At the top of a chain hoist, each idler axle turns in two pillow blocks that must move up and down to tension the chain. Design the piece on which one block sits.

Take the block's centre as datum. Its foot is 167 x 48 mm, and two upright M14 screws pass through it, 63.5 mm either side. Your piece rests on a nut locked to each of those screws, and turning the screws from below sets its height. The chain's edge runs 34 mm from the datum on one side, parallel to the foot's length; keep clear of it.

At the hoist's peak pull the block presses down with 8.5 kN. Forty are needed each year, for a wet food hall.

This is a short bridge between two nuts, so a plain bar does the job: 304 flat bar, 45 x 15 mm, sawn to 175 mm and drilled twice.

The worst assumption is that the whole load acts in the middle: 8,500 x 127 / 4 = 270 N m. Over 45 x 15² / 6 = 1,688 mm³ that is 160 MPa, below the roughly 210 MPa yield of annealed 304. The block's own stiff foot lowers it further.

At 175 mm the bar supports the full 167 mm foot. Its 45 mm width leaves 11.5 mm to the chain. The holes are 16 mm, 127 mm apart, so the M14 screws turn freely in the bar while they jack it up or down.

CAD program (build123d, mm):

```python
"""Head saddle. The origin is the middle of its underside, 62.6 below the block's centre; y runs along the block's foot, and z up."""

from build123d import *

CLEAR = {5: 5.5, 6: 6.6, 8: 9, 10: 11, 12: 13.5, 14: 16, 16: 17.5}  # ISO 273, medium; M14 has 16 in place of 15.5
SCREWS = {  # thread and length
    "End stop screw": (12, 100), "Cheek screw": (12, 40), "Travel gearbox screw": (12, 55), "Lift gearbox screw": (12, 40), "Flange bearing screw": (14, 35),
    "Pillow block screw": (14, 130), "Strip screw": (6, 25), "Thrust block screw": (10, 40), "Catch screw": (12, 110), "Keeper screw": (10, 60), "Comb plate screw": (12, 40),
    "Levelling screw": (12, 60), "Lift reader screw": (6, 16), "Track reader screw": (6, 16), "Rack screw": (6, 25), "Reach gearbox screw": (8, 25), "Carriage box screw": (6, 16),
    "Reel screw": (8, 20), "Gripper box screw": (6, 12), "Hanger screw": (12, 20), "Rod screw": (8, 16), "Tray screw": (5, 16), "Cabinet screw": (12, 25),
    "Drive screw": (5, 10), "DIN rail screw": (5, 8), "Junction box screw": (8, 16), "Pickup screw": (12, 30), "Scanner screw": (5, 12), "Skid screw": (8, 20),
    "Condenser screw": (8, 20), "Lid gearmotor screw": (12, 25), "Hinge bracket screw": (10, 25)}
THREAD = {name: d for name, (d, _) in SCREWS.items()}
PILLOW_BOLTS = 127
HEAD_BAR_W = 45
SADDLE_T = 15
BASE = (Align.CENTER, Align.CENTER, Align.MIN)

with BuildPart() as saddle:
    Box(HEAD_BAR_W, PILLOW_BOLTS + 48, SADDLE_T, align=BASE)
    with GridLocations(0, PILLOW_BOLTS, 1, 2):
        Hole(CLEAR[THREAD["Pillow block screw"]] / 2)

result = saddle.part
```
